A prosthetic knee's 14 mm axle ends just inside a round pocket in each cheek of the frame. This part sits in the pocket and holds cheek and axle together.
- Pocket: 19.2 mm across and 2.5 mm deep, with the axle's bore in its floor. The bore's mouth has a 0.4 mm chamfer.
- Axle: its end lies 0.05 mm under the pocket's floor and has an M5 thread on its axis, with a 90 degree chamfer at its mouth, 6.6 mm across and 0.8 mm deep.
- The part must bear on the floor round the bore, and seat on the axle once the cheek is drawn in.
- The leg's outer shell slides past the cheek with 1 mm to spare, so nothing, screw included, may stand more than 3.5 mm above the pocket's floor.
- Sweat and rain.
- 800 a year, two in each knee.

The 3.5 mm of height decides the shape. An M5 cap head is 5 mm tall by itself, so the screw has to be countersunk. I make the washer 2.5 mm thick, flush with the cheek, and sink the head in a 90 degree cone that opens to 11.2 mm. The shell then has its full 1 mm. The head is 3.1 mm deep, so its last 0.6 mm reaches into the chamfer of the axle's thread: it is 6.2 mm across there, and the chamfer 6.6 mm.

At 19 mm across it drops into the pocket with 0.2 mm to spare and overlaps the 14 mm bore by 2.5 mm all round. The bore's chamfer takes 0.4 mm of that, and the other 2.1 mm is its grip on the cheek. The cone ends in a 6.8 mm hole with a 0.3 mm land, so there is no knife edge underneath. Stainless 303 turns freely and needs no coating. The part is faced, countersunk, turned and parted off from bar in one go.

The part in build123d (millimetres):

```python
"""Shaft washer."""

import math
from build123d import *

WASHER_D, WASHER_T, WASHER_SCREW = 19, 2.5, 5  # sunk in the cheeks


def turned(profile):
    """A solid of revolution about z through corners (diameter, z); (diameter, z, radius) is reached by an arc."""
    edges = []
    for a, b in zip(profile, [*profile[1:], profile[0]]):
        start, end = Vector(a[0] / 2, 0, a[1]), Vector(b[0] / 2, 0, b[1])
        if len(b) == 2:
            edges.append(Edge.make_line(start, end))
        else:
            chord = end - start
            rise = math.copysign(abs(b[2]) - math.sqrt(b[2] ** 2 - chord.length**2 / 4), b[2])
            edges.append(Edge.make_three_point_arc(start, (start + end) / 2 + Vector(chord.Z, 0, -chord.X).normalized() * rise, end))
    return Solid.revolve(Face(Wire(edges)), 360, Axis.Z)


SUNK_HEAD_D = 2.24 * WASHER_SCREW  # ISO 10642
WASHER_PROFILE = [(WASHER_D, 0), (WASHER_D, WASHER_T), (SUNK_HEAD_D, WASHER_T), (SUNK_HEAD_D - 2 * WASHER_T + 0.6, 0.3), (SUNK_HEAD_D - 2 * WASHER_T + 0.6, 0)]

with BuildPart() as washer:
    add(turned(WASHER_PROFILE))

result = washer.part
```
